In the rear end of a gimbal motor's shaft, one part must carry the angle sensor's magnet and also clamp the slip ring's adapter. Distances run forward from the shaft's end.

- Shaft: M25 x 0.75 internal thread, from 0 to 5.4 mm.
- Adapter: its collar, 24 mm outside and 13.6 mm inside, is to be pressed forward at 5.1 mm.
- Slip ring: 12.5 mm across, ends at 5.1 mm inside the collar, and must not slide out.
- Magnet: a ring of 20 x 10 x 4 mm, polarised across its diameter, bonded, from -0.6 to 3.4 mm. Its field must reach a chip behind it undisturbed.
- A fixed tube, 7.6 mm across, enters from behind to 4.6 mm. Twelve leads come out on the axis, and the tool must pass over them.

The part turns at up to 330 rpm, at up to 80 °C. We need 800 a year.

One threaded plug can do both jobs. It has to leave the magnet's field alone, so it is aluminium 6061, turned from bar with thread and pocket in one chucking. The magnet then runs true.

The plug is 5.1 mm long and ends level with the shaft when its front face presses on the collar. The pocket is 20.06 mm across, which leaves a 0.03 mm film for the adhesive, and 3.4 mm deep. The magnet therefore stands 0.6 mm out at the back, toward the chip. About 2 mm of wall remains under the thread.

In front of the magnet is a 1.7 mm web with a 10 mm hole. It passes the fixed tube with 1.2 mm to spare all round, and it is smaller than the slip ring, so it keeps that in.

A central key can't be used because of the leads. Two slots in the rear face, 2 mm wide and 1.2 mm deep, take a hollow pin key that slides over them.

The model, in CadQuery:

```python
"""Magnet holder, built about Z with +Z forward. The shaft's end lies at z = 5.2, not at 0."""

import math
import cadquery as cq

EDGE, LEAD_IN = 0.2, 0.5
BOND = 0.06
SHAFT_END = 5.2
NUT_SLOT_DEPTH = 1.2
SOCKET_D = 25
HOLDER_TOP, HOLDER_SLOTS, HOLDER_SLOT_W = 10.3, 2, 2
SENSE_D, SENSE_BORE, SENSE_T, SENSE_Z = 20, 10, 4, 4.6  # the encoder's ring magnet


def chamfered(corners):
    """The corners of a closed section, with each chamfer opened into its two ends."""
    points = []
    for k, (d, z, *size) in enumerate(corners):
        for other in (corners[k - 1], corners[(k + 1) % len(corners)]) if size else ():
            part = size[0] / math.hypot((other[0] - d) / 2, other[1] - z)
            points.append((d + (other[0] - d) * part, z + (other[1] - z) * part))
        points += [] if size else [(d, z)]
    return points


SENSE_TOP = SENSE_Z + SENSE_T
MAGNET_HOLDER = [(SENSE_D + BOND, SHAFT_END, 0.3), (SOCKET_D, SHAFT_END, LEAD_IN), (SOCKET_D, HOLDER_TOP, LEAD_IN), (SENSE_BORE, HOLDER_TOP, EDGE),
                 (SENSE_BORE, SENSE_TOP, EDGE), (SENSE_D + BOND, SENSE_TOP)]

holder = (
    cq.Workplane("XZ")
    .polyline([(d / 2, z) for d, z in chamfered(MAGNET_HOLDER)])
    .close()
    .revolve(360, (0, 0), (0, 1))
)

# for a hollow pin key, which passes over the leads
slots = (
    cq.Workplane("XY")
    .workplane(offset=SHAFT_END)
    .polarArray(SENSE_D / 2, 0, 360, HOLDER_SLOTS)
    .rect(SOCKET_D / 2, HOLDER_SLOT_W)
    .extrude(NUT_SLOT_DEPTH)
)

result = holder.cut(slots)
```
